- Drives the gear train of a small servo through a 1.0 mm shaft; up to 1.1 mN m when stalled.
- Datum: the underside of the servo's deck, on the motor's axis, z up.
- The deck is 1.0 mm thick, with a 4.0 mm hole on the axis to centre the motor. Two M1.4 × 2.5 screws come through it from above, at y ±3.6.
- The pocket below is 10.1 mm round, and 8.1 mm between flats in x.
- A circuit board, 0.8 mm thick, has its top at z −12.1. It has a 4.3 mm hole on the axis and two slots, 1.9 mm in x by 0.6 mm, at y ±3.65 for soldered terminals. No metal of the can may touch it.
- Needed: 200,000 a year.

At this size a motor is bought, so the task is to fix its outer form. A flatted steel can, 10 mm round and 8 mm over the flats, fills the pocket with 0.05 mm of play a side. At 11.8 mm long it ends 0.3 mm above the board.

That gap is kept by a pad round each terminal, 2.3 × 0.9 mm, which is larger than the slot and so rests on the board. The terminals are 1.5 mm wide and 1.5 mm long, and come out 0.4 mm below the board for soldering. The 4.0 mm rear boss goes into the board's hole.

In front, a 3.98 mm boss stands 0.6 mm high and centres the motor in the deck. The screws reach 1.5 mm into the can, and their threaded holes are 2.1 mm deep, so they can't bottom before the deck is clamped. The shaft's hole runs through the front boss and the can, and is closed at the rear boss.

The part in CadQuery (millimetres):

```python
"""Motor. Its front face lies on z = 0."""

import math

import cadquery as cq

DECK_SCREW_D = 1.4
DECK_SCREW_SPAN = 7.2
MOTOR_THREAD_L = 2.1
SPIGOT_D = 3.98
MOTOR_D, MOTOR_FLATS, MOTOR_L, MOTOR_PLAY = 10.0, 8.0, 11.8, 0.05
MOTOR_BOSS_H, MOTOR_REAR_D, MOTOR_REAR_H, MOTOR_CAP_L = 0.6, 4.0, 1.0, 0.8
MOTOR_SHAFT_D = 1.0
TAG_SPAN, TAG_W, TAG_T, TAG_L = 7.3, 1.5, 0.25, 1.5
STAND_OFF, STAND_OFF_PAD = 0.3, (2.3, 0.9)  # the plastic end cap has a pad round each tag, which keeps the can off the board

flat_x = MOTOR_FLATS / 2
flat_y = math.sqrt((MOTOR_D / 2) ** 2 - flat_x**2)
front = cq.Workplane("XY")
rear = cq.Workplane("XY", origin=(0, 0, -MOTOR_L))

motor = (
    cq.Workplane("XY")
    .moveTo(flat_x, -flat_y)
    .lineTo(flat_x, flat_y)
    .threePointArc((0, MOTOR_D / 2), (-flat_x, flat_y))
    .lineTo(-flat_x, -flat_y)
    .threePointArc((0, -MOTOR_D / 2), (flat_x, -flat_y))
    .close()
    .extrude(-MOTOR_L)
    .edges(">Z")
    .fillet(0.4)
)
motor = motor.cut(front.rarray(1, DECK_SCREW_SPAN, 1, 2).circle(DECK_SCREW_D / 2).extrude(-MOTOR_THREAD_L))
# The can is crimped over its end cap on both flats
motor = motor.cut(rear.rarray(MOTOR_FLATS, 1, 2, 1).rect(MOTOR_CAP_L, TAG_W).extrude(MOTOR_CAP_L))
motor = (
    motor.union(front.circle(SPIGOT_D / 2).extrude(MOTOR_BOSS_H))
    .union(rear.circle(MOTOR_REAR_D / 2).extrude(-MOTOR_REAR_H))
    .union(rear.rarray(1, TAG_SPAN, 1, 2).rect(*STAND_OFF_PAD).extrude(-STAND_OFF))
    .union(rear.rarray(1, TAG_SPAN, 1, 2).rect(TAG_W, TAG_T).extrude(-TAG_L))
)
motor = motor.cut(
    cq.Workplane("XY", origin=(0, 0, MOTOR_BOSS_H))
    .circle(MOTOR_SHAFT_D / 2 + 0.02)
    .extrude(-(MOTOR_BOSS_H + MOTOR_L + MOTOR_PLAY))
)

result = motor
```
